Five supply terminals sit in a charger's wiring bay, live at 400 V once the breaker is on. This part keeps fingers and stray strands away while the electronics are off.

Datum: wall plane z 0, housing centre, y up.

- Poles at x 0, ±26 and ±52.
- Blades, 2 mm in x by 9 mm in y, enter from the front at y 66. Their contacts are 13 mm wide and reach z 34.7.
- Terminal screws at y 38: heads 9.5 mm across, tops at z 31.9. A driver must reach them, and they must stay down when undone, or the clamps don't open.
- Wires to 16 mm² come from below, over sills at z 4.7, to clamps that begin at y 32.
- Mounting: two towers at (±39, 38), tops at z 32, for 3.5 mm screws with heads 6.6 mm across.
- Room: x ±67.5, y up to 86, z up to 39.
- No 12 mm finger may touch metal.

The guard has to insulate, resist flame and stay stiff over a 132 mm span beside warm terminals. It is a moulded box of flame-retardant glass-filled polyamide with 2 mm walls, open toward the wall.

Every opening is smaller than a finger. The blade slots are 4 x 11 mm and the driver holes 6.5 mm. The wire notches are 8.4 mm wide and 8 mm high, and lie 13 mm in front of the clamps.

Barriers between the poles stop a loose strand from bridging two contacts. A cross wall parts the contacts from the wire clamps.

Round each driver hole a collar reaches down to z 32.5, 0.6 mm above the screw head. The head can't rise, so undoing the screw pushes the clamp open.

The two screw seats are sunk to the towers at z 32. The heads then end at about z 37, below the guard's top at 38, which leaves 1 mm to the electronics' housing.

The model, in FreeCAD:

```python
"""Terminal guard."""

import math

import FreeCAD as App
import Part
from FreeCAD import Vector

T = 2.5
DRAFT, RIB_DRAFT = 1, 0.5
CLEAR = 3.8
POLE_PITCH, POLE_Y = 26, 66
POLES = [(k * POLE_PITCH, POLE_Y) for k in range(-2, 3)]
CAGE_L = 12
WINDOW_W = 8
STRIP_T = 1.2
TAIL = (-34, 15)
STEP_Y = -15.5
BLADE_W = 9
BLADE_T = 2
CONTACT_Z = T + 1
CAGE_Y = POLE_Y + TAIL[0] + CAGE_L / 2
GUARD_W, GUARD_L, GUARD_Y, GUARD_T, DRIVER_HOLE = 132, 62, 50, 2, 6.5
GUARD_FRONT = GUARD_Y - GUARD_L / 2
GUARD_Z, GUARD_SEAT, GUARD_TOP = CONTACT_Z + STRIP_T, 32, 38
GUARD_SCREWS = [(side * 1.5 * POLE_PITCH, CAGE_Y) for side in (-1, 1)]


def rect(w, h, r, x, y, z):
    if not r:
        points = [Vector(x + i * w / 2, y + j * h / 2, z) for i, j in ((-1, -1), (1, -1), (1, 1), (-1, 1))]
        return Part.makePolygon(points + points[:1])
    arcs = [
        Part.makeCircle(r, Vector(x + i * (w / 2 - r), y + j * (h / 2 - r), z), Vector(0, 0, 1), a, a + 90)
        for i, j, a in ((1, 1, 0), (-1, 1, 90), (-1, -1, 180), (1, -1, 270))
    ]
    edges = []
    for k, arc in enumerate(arcs):
        last = arcs[k - 1]
        edges += [Part.makeLine(last.valueAt(last.LastParameter), arc.valueAt(arc.FirstParameter)), arc]
    return Part.Wire(edges)


def prism(w, h, z0, z1, r=0, x=0, y=0, angle=DRAFT):
    """A drafted extrusion: true to size at z0, narrower toward z1."""
    d = abs(z1 - z0) * math.tan(math.radians(angle))
    start = rect(w, h, r, x, y, z0)
    end = rect(w - 2 * d, h - 2 * d, r - d if r else 0, x, y, z1)
    return Part.makeLoft([start, end], True, True)


def blend(solid, bosses, r):
    """Adds bosses that are sunk into the ceiling, and rounds the inside corners where they meet."""
    solid = solid.fuse(bosses).removeSplitter()
    edges = [
        e for e in solid.Edges
        if abs(e.CenterOfMass.z - ceiling) < 1e-4 and any(b.BoundBox.isInside(e.CenterOfMass) for b in bosses)
    ]
    return solid.makeFillet(r, edges)


def hollow(solid, floor, r):
    """Makes a room that is rounded where its walls meet its floor."""
    return solid.makeFillet(r, [e for e in solid.Edges if abs(e.CenterOfMass.z - floor) < 0.1])


def wire_notch(x):
    return prism(WINDOW_W + 0.4, 8, GUARD_Z, GUARD_Z + WINDOW_W, x=x, y=GUARD_FRONT, angle=3)


ceiling, cross_wall = GUARD_TOP - GUARD_T, POLE_Y + STEP_Y + 1.5
barriers = [prism(GUARD_W, GUARD_T, ceiling, GUARD_Z, y=cross_wall, angle=RIB_DRAFT)]
for x, _ in POLES[:-1]:  # they part the poles
    barriers.append(prism(GUARD_T, 28, ceiling, GUARD_Z, x=x + POLE_PITCH / 2, y=cross_wall + 14, angle=RIB_DRAFT))
inside = prism(GUARD_W - 2 * GUARD_T, GUARD_L - 2 * GUARD_T, GUARD_Z, ceiling, y=GUARD_Y)
rooms = inside.cut(barriers).Solids

guard = prism(GUARD_W, GUARD_L, GUARD_Z, GUARD_TOP, y=GUARD_Y)
guard = guard.makeFillet(1.5 * GUARD_T, [e for e in guard.Edges if e.CenterOfMass.z > GUARD_Z + 1])
guard = guard.cut([
    room.makeFillet(GUARD_T / 2, [e for e in room.Edges if e.CenterOfMass.z > GUARD_Z + 1])
    for room in rooms
])

bosses = [prism(12, 15, ceiling + 0.5, GUARD_SEAT, 4, x, y) for x, y in GUARD_SCREWS]
guard = blend(guard, bosses, GUARD_T / 4)
for x, y in GUARD_SCREWS:
    seat = prism(8, 11, GUARD_TOP, GUARD_SEAT + GUARD_T, 2, x, y)
    guard = guard.cut(hollow(seat, GUARD_SEAT + GUARD_T, GUARD_T / 4))
    guard = guard.cut(Part.makeCylinder(CLEAR / 2, GUARD_TOP, Vector(x, y, 0)))

# openings for blade, screwdriver and wire: a finger reaches no metal
guard = guard.cut([prism(BLADE_T + 2, BLADE_W + 2, GUARD_TOP, ceiling, 1, x, y) for x, y in POLES])

# a collar keeps the screw down, so that undoing it opens the cage
slope = math.tan(math.radians(DRAFT))
collar_r, collar_h = DRIVER_HOLE / 2 + GUARD_T, ceiling - GUARD_SEAT
collars = [
    Part.makeCone(collar_r - collar_h * slope, collar_r, collar_h, Vector(x, CAGE_Y, GUARD_SEAT + 0.5))
    for x, _ in POLES
]
guard = blend(guard, collars, GUARD_T / 4)
hole_r, hole_h = DRIVER_HOLE / 2, GUARD_TOP - GUARD_SEAT
guard = guard.cut([
    Part.makeCone(hole_r, hole_r + hole_h * slope, hole_h, Vector(x, CAGE_Y, GUARD_SEAT))
    for x, _ in POLES
])
guard = guard.cut([wire_notch(x) for x, _ in POLES])

result = guard.removeSplitter()
Part.show(result)
```
